Behind a 10 mm high window in a circuit breaker's front, a flag shows whether the closing springs are charged. A piece on the cam shaft has to lift that flag.
- Shaft: hexagon, 22 mm across flats, a flat facing up when the springs are relaxed. Charging turns it 194°, from back over top; closing completes the turn.
- Flag: polycarbonate, 3.8 mm wide, resting by its own weight. Its pivot is 46 mm behind the shaft's axis and 28 mm above it; its straight underside passes 11 mm below the pivot.
- Relaxed, the underside must lie level, 17 mm above the shaft's axis.
- The flag's face is 95.5 mm in front of its pivot and must move by more than the window's height.
- Along the shaft, the piece fills 8.8 mm between a latch disc and a 30 mm sleeve. The flag runs from 5.1 to 8.9 mm from the disc.
- No grease on the flag; 10,000 operations; 1,500 a year.

What counts here is lift: the flag has to change completely in a 10 mm window. A 40 mm disc set 3 mm off the shaft's axis raises its top from 17 to 22.9 mm as the shaft turns 194°. That tilts the flag 7.5°, and its face moves 95.5 x sin 7.5° = 12.5 mm. With 2 mm of offset it would move only about 8 mm.

I mould it in acetal, which slides on polycarbonate without grease. The hexagonal bore comes out of the mould finished, and everything draws along the shaft, so the mould needs no slides.

The disc is 3.5 mm thick, about the flag's width. The rest of the 8.8 mm is a hexagonal collar with a 2.4 mm wall, because a solid disc of full width would cool slowly and sink. The bore tapers from 22.3 to 22.1 mm across flats, so it releases from the core and still fits the shaft closely at one end.

The hexagon goes on the shaft six ways, and half a turn out the flag would show charged springs as relaxed, which could hurt someone. So the disc's flat face has an arrow, 3 mm long and 0.3 mm deep, pointing to the side where the rim is nearest the shaft's axis, 17 mm from it. That side goes on facing up with the springs relaxed, and the flag is then checked on every breaker, relaxed and charged.

The model, in CadQuery:

```python
"""Flag eccentric, as it stands with the springs relaxed: y points up and x to the back.
z runs along the shaft from the sleeve (z = 0) to the latch disc (z = 8.8).
"""

import math

import cadquery as cq

DRAFT = 0.6
CAM_HEX = 22
ECCENTRIC_W = 8.8


def hexagon(across_flats, start, end):
    return (
        cq.Workplane("XY", origin=(0, 0, start))
        .polygon(6, across_flats / math.cos(math.pi / 6))
        .extrude(end - start, taper=DRAFT)
    )


# sunk in the disc's flat face; it points to the side that goes on facing up
arrow = (
    cq.Workplane("XY")
    .polyline([(-1.5, 13), (1.5, 13), (0, 16)])
    .close()
    .extrude(0.3, taper=DRAFT)
)

result = (
    cq.Workplane("XY")
    .moveTo(0, -3)
    .circle(40 / 2)
    .extrude(3.5, taper=DRAFT)
    .union(hexagon(CAM_HEX + 5, 3.5, ECCENTRIC_W))
    .cut(hexagon(CAM_HEX + 0.3, 0, ECCENTRIC_W))
    .cut(arrow)
)
```
